Turning a nut on this part pushes the top of a hinged cam plate in or out, which sets the relief of a tool grinding head. Distances run rearward from the 3 mm cross pin, 10 mm long, that links it to the cam. The part's front end lies in an open seat in the cam, 6.4 mm wide with a fully rounded end that closes 4.2 mm in front of the pin; a cross slot in this seat, 3.1 mm wide and 13.5 mm long, takes the pin. Behind, the part passes a 6.5 mm hole in a wall from 5 to 10 mm. It then crosses a pocket from 10 to 31.5 mm that holds two M6 nuts, each 10.5 mm long, one against either wall. A groove, 6.5 mm wide with a fully rounded end, gives it room as far as 36 mm. It travels 1 mm back and 6.7 mm forward from there, and carries 180 N along its axis. 500 a year are required.

A plain 6 mm bar does this job: 37.5 mm long, turned in free-cutting steel, threaded M6 and cross-drilled. At the pin hole about 11 mm² of section is left, so 180 N gives only 16 MPa.

The hole is 2.98 mm, a press fit for the pin, which then stands out 2 mm on each side to push the cam.

The front end reaches 3.5 mm past the pin. Its edge is rounded to 2 mm, because a square corner would strike the round end of the cam's seat.

The thread runs from 7.5 to 34 mm. With the screw fully forward, the rear nut still holds about 4.3 mm of full thread. Fully back, the end stops 1 mm short of the end of its groove on the axis, but beside the axis there is less room: the screw's rounded edge reaches √(0.25² + 1²) + 2 = 3.03 mm from the centre of the groove's round end, whose radius is 3.25 mm. That leaves 0.2 mm. A screw 0.5 mm longer would still have 0.5 mm on the axis, but its edge would reach √(0.75² + 1²) + 2 = 3.25 mm and leave nothing, and the least excess would then stop the cam early.

The model, in OpenSCAD:

```openscad
// Adjusting screw.

$fn = 96;

DOWEL_D = 3;
DOWEL_HOLE = DOWEL_D - 0.02;  // reamed for a press fit
STUD_D = 6;  // M6
STUD_L = 37.5;  // its rounded rear edge clears the round end of the groove
STUD_EYE = 3.5;
STUD_R = 2;  // rounding of both ends


// A rod about z from z0 to z1, with its rims rounded by r.
module rounded_rod(d, z0, z1, r) {
    step = 360 / $fn;
    x = d / 2 - r;
    rotate_extrude()
        polygon([
            [0, z0],
            for (a = [-90 : step : 0]) [x + r * cos(a), z0 + r + r * sin(a)],
            for (a = [0 : step : 90]) [x + r * cos(a), z1 - r + r * sin(a)],
            [0, z1]
        ]);
}

module bore(d, z0, z1) {
    translate([0, 0, z0])
        cylinder(d = d, h = z1 - z0);
}

module screw() {
    difference() {
        rounded_rod(STUD_D, -STUD_EYE, STUD_L - STUD_EYE, STUD_R);
        rotate([90, 0, 0])
            bore(DOWEL_HOLE, -4, 4);
    }
}

screw();
```
